- Lower half of a plug-in lithium pack for a classroom robot; it holds cells and contacts.
- Datum: middle of the seating face, z toward the lid, mm.
- Well in the robot: 43.5 x 27.5 at z 1, corners R 3.25, narrowing 1° a side, 58.25 deep.
- Cells: 34.5 x 18.5, z −45.4 to 8.6, 78 g, with 1.8 or more of foam all round.
- Contact block: body 30 x 10 standing on z −54.4, nose 16 x 8 down to z −56, screws at x ±12.2. Contacts and screw heads (1.8 high) must not touch a table.
- Lid: inside 50.8 x 36.8; four ribs bear at z 1.6, x ±9, beyond y ±16.9; tapped bosses end at z 3.8 at (22, 14.9) and (−22, −14.9). Its end tabs, 19 wide with inner faces at x ±25.9, flex 0.9 inward.
- Gauge board: underside z 10.4, screws at (−21.8, 13) and (21.8, −13).
- 6,000 a year.

This half encloses lithium cells, so it is moulded in flame-retardant PC-ABS V0 with 1.6 mm walls. A deep cup needs draft, and the well already narrows 1° a side. The foot does the same, from 43 x 27 at the top, and keeps 0.25 clear all the way down. The cells keep their 1.8 of foam even at the narrow end.

- The foot ends at z −58, and a hollow 2 deep surrounds the contacts. Contacts lie 2 above a table, screw heads 0.2.
- The flange, 50.6 x 36.6, fits inside the lid with 0.1 a side. It is cut back to x ±24 at both ends, which leaves the tabs 1.9 to flex.
- Two posts rise to z 3.8 under the lid's bosses. Their screw heads lie sunk from below, so the seating face stays flat.
- Two 5 mm bosses carry the gauge board.

CAD program (OpenSCAD, mm):

```openscad
// Pack base.

$fn = 96;

DRAFT = 1;
RIB_DRAFT = 0.6;
PLAY = 0.15;  // a side, round a nested part
LEAD_IN = 0.4;
BOSS_D = 5;
TAP_PILOT = 1.6;  // for tapping screws 2.2
TAP_CLEAR = 2.5;
TAP_DEPTH = 6.5;
PACK_L = 54;
PACK_W = 40;
PACK_WALL = 1.6;
PACK_FOOT = [43, 27, 58];
PACK_TAB = 19;
PACK_SCREWS = [[-21.8, 13], [21.8, -13]];
GAUGE_Z = 10.4;
LID_SCREWS = [[22, 14.9], [-22, -14.9]];
LID_JOINT = 3.8;
CONTACTS = [16, 8];  // nose
CONTACT_BLOCK = [30, 10, 7];  // body
CONTACT_SUNK = 2;  // how far it lies sunk in the foot
CONTACT_SCREW = 12.2;

CONTACT_Z = CONTACT_SUNK - PACK_FOOT[2];  // the face of the contact block
CONTACT_SCREWS = [for (s = [-1, 1]) [s * CONTACT_SCREW, 0]];

function lean(height, draft) = abs(height) * tan(draft);

// A cone about z, with radius ra at height za and rb at zb, in either order.
module cone(ra, za, rb, zb) {
    translate([0, 0, min(za, zb)])
        cylinder(h = abs(zb - za), r1 = za < zb ? ra : rb, r2 = za < zb ? rb : ra);
}

// A rounded rectangle, moved in by inset, extruded from z0 to z1 and narrowing by the draft.
module prism(length, width, r, z0, z1, inset = 0, draft = DRAFT) {
    hull()
        for (x = [-1, 1], y = [-1, 1])
            translate([x * (length / 2 - r), y * (width / 2 - r), 0])
                cone(r - inset, z0, r - inset - lean(z1 - z0, draft), z1);
}

module rod(x, y, d, z0, z1) {
    translate([x, y, z0]) cylinder(h = z1 - z0, d = d);
}

// A boss or core pin, d across at its tip and thicker toward its root.
module post(x, y, d, tip, root, draft = RIB_DRAFT) {
    translate([x, y, 0])
        cone(d / 2, tip, d / 2 + lean(root - tip, draft), root);
}

// A post with a lead-in at its tip.
module peg(x, y, d, tip, root) {
    up = root > tip ? LEAD_IN : -LEAD_IN;
    translate([x, y, 0])
        rotate_extrude()
            polygon([
                [0, tip],
                [d / 2 - LEAD_IN, tip],
                [d / 2, tip + up],
                [d / 2 + lean(root - tip, RIB_DRAFT), root],
                [0, root]
            ]);
}

// A rib or core blade that has this outline at its tip and thickens toward its root.
module rib(length, width, r, tip, root) {
    prism(length, width, r, root, tip, -lean(root - tip, RIB_DRAFT), RIB_DRAFT);
}

module pack_foot(inset = 0) {
    prism(PACK_FOOT[0], PACK_FOOT[1], 3, inset > 0 ? 3 : 1, inset - PACK_FOOT[2], inset);
}

// The hollow under the foot, which keeps the contacts and their screws off a table;
// with a wall, the step that it makes inside.
module contact_recess(wall = 0) {
    rib(CONTACT_BLOCK[0] + 2 * wall, CONTACT_BLOCK[1] + 2 * wall, 2 + wall,
        CONTACT_Z + wall, min(wall, 1.5) - 1 - PACK_FOOT[2]);
}

module flange() {
    difference() {
        prism(PACK_L, PACK_W, 4, 0, PACK_WALL, PACK_WALL + 0.12);
        // room for the tabs to give
        for (s = [-1, 1])
            translate([s * PACK_L / 2, 0, 1])
                cube([6, PACK_TAB + 2, 4], center = true);
    }
}

module shell() {
    difference() {
        union() {
            flange();
            pack_foot();
        }
        pack_foot(PACK_WALL);
    }
}

difference() {
    union() {
        shell();
        contact_recess(PACK_WALL);
        for (p = PACK_SCREWS)
            peg(p[0], p[1], BOSS_D, GAUGE_Z, 1);
        for (p = LID_SCREWS)
            post(p[0], p[1], 6.4, LID_JOINT, 1);
    }

    contact_recess();
    prism(CONTACTS[0], CONTACTS[1], 1, CONTACT_Z - 1, CONTACT_Z + 3, -PLAY, draft = 0);
    for (p = CONTACT_SCREWS)
        rod(p[0], p[1], TAP_CLEAR, CONTACT_Z - 1, CONTACT_Z + 3);

    for (p = PACK_SCREWS)
        post(p[0], p[1], TAP_PILOT, GAUGE_Z - TAP_DEPTH, GAUGE_Z + 1);

    // the heads lie sunk in the flange
    for (p = LID_SCREWS) {
        post(p[0], p[1], 4.5, LID_JOINT - PACK_WALL, -1);
        rod(p[0], p[1], TAP_CLEAR, 0, LID_JOINT + 1);
    }
}
```
